The elbow pin of a small robot arm stands out from one side of a 2 mm plastic web, and this piece anchors it from the other side. A 2.6 mm tapping screw comes through the pin and a 2.9 mm hole in the web, and reaches 6 mm beyond it. On this side the web is the floor of a round recess, 17.2 mm across and 9 mm deep, which stays open and visible. A sideways push at the hand tries to tilt the pin, and puts about 100 N into the screw. Children tighten it, and may undo it several times. The yearly number is 100,000.

In effect this is a large plastic nut. A tilting pin is held best by a wide base, so the flange is 16 mm across, nearly filling the recess. It spreads 100 N over some 180 mm² of the web, about 0.55 MPa.

The flange is 3 mm thick, and a boss of 6 to 6.8 mm diameter rises 4 mm from it. Together they give a 2.1 mm pilot hole 7 mm long. The screw uses 6 mm of it, about 4 mm with full thread behind its point, which sees roughly 100 / (π × 2.35 × 4) = 3.4 MPa. The top stays 2 mm below the recess's rim.

Acetal is tough enough for a screw to cut its own thread and be driven again. A boss on a flange, rather than one thick plug, keeps the walls thin. The outer edges are rounded, since they are seen. Every surface but two small holes is round about one axis, so a plain two-part tool makes it.

The two holes are there because a wholly round cap would turn with the screw. The flange has 0.6 mm of play all round, and the boss lies too deep in the recess for fingers to grip. So the flange's underside has two holes, 2.7 mm across and 1.8 mm deep, 5.5 mm to either side of the axis, which fit over two pips on the web. The web's designer is asked for these pips, 2.5 mm across and 1.5 mm high, at the same places; until the web has them, the cap still turns with the screw. If the screw takes 0.3 N m to drive, each pip bears 300 / 11 = 27 N, under 6 MPa in shear. A fingertip on the boss keeps the cap down on the pips while the screw is driven or undone. The flange keeps about 1 mm over the holes. They lie along the axis, so the two-part tool stays plain.

The model, in build123d:

```python
"""Elbow cap. The pin's axis is x; the web fills x = 12 to 14, and the flange sits on it at x = 14, with the boss toward +x."""

from functools import cache
from math import atan2, copysign, cos, tan
from build123d import *

AXES = {"x": Axis.X, "y": Axis.Y, "z": Axis.Z}
PILOT = 2.1
ELBOW_WEB = (12, 14)


def outline(shape, inset=0, least=0):
    """The face of a shape, set in by inset; outside corners of a radius under least are left sharp."""
    if len(shape) == 1:
        u, v, r = shape[0]
        return Face(Wire([Edge.make_circle(r - inset, Plane((u, v, 0)).rotated((0, 0, 37)))]))
    if sum(a[0] * b[1] - a[1] * b[0] for a, b in zip(shape, shape[1:] + shape[:1])) < 0:
        shape = shape[::-1]
    points, bends, edges = [Vector(*p[:2]) for p in shape], [], []
    for k, corner in enumerate(points):
        come, go = (corner - points[k - 1]).normalized(), (points[(k + 1) % len(points)] - corner).normalized()
        turn, inward = atan2(come.cross(go).Z, come.dot(go)), Vector(0, 0, 1).cross(come + go).normalized()
        r = shape[k][2] if len(shape[k]) > 2 else 0
        r = (r - inset if r - inset > least + 0.1 else 0) if turn > 0 else r and r + inset
        corner, run = corner + inward * (inset / cos(turn / 2)), r * tan(abs(turn) / 2)
        bends.append((corner - come * run, corner + inward * copysign(r / cos(turn / 2) - r, turn), corner + go * run))
    for k, (start, middle, end) in enumerate(bends):
        if (start - bends[k - 1][2]).length > 1e-5:
            edges.append(Edge.make_line(bends[k - 1][2], start))
        if (end - start).length > 1e-5:
            edges.append(Edge.make_three_point_arc(start, middle, end))
    return Face(Wire(edges))


def turned(profile, axis="z", at=(0, 0), mode=Mode.ADD):
    """Revolves corners (radius, level) about the axis through at."""
    centre = {"x": (0, *at), "y": (at[0], 0, at[1]), "z": (*at, 0)}[axis]
    along, out = AXES[axis].direction, {"x": Vector(0, 0.8, 0.6), "y": Vector(0.8, 0, 0.6), "z": Vector(0.8, 0.6, 0)}[axis]
    return revolve(Plane(centre, x_dir=out, z_dir=out.cross(along)) * outline(profile), Axis(centre, along), mode=mode)


@cache
def make_elbow_cap():
    with BuildPart() as part:
        seat = ELBOW_WEB[1]
        turned([(PILOT / 2, seat), (8, seat), (7.95, seat + 2.6, 0.8), (3.4, seat + 3), (3, seat + 7, 1), (PILOT / 2, seat + 7)], "x")
        for side in (1, -1):  # holes for the web's two pips, which keep the cap from turning with the screw
            turned([(0, seat - 0.1), (1.35, seat - 0.1), (1.35, seat + 1.8), (0, seat + 1.8)], "x", (side * 5.5, 0), Mode.SUBTRACT)
    return part.part


result = make_elbow_cap()
```
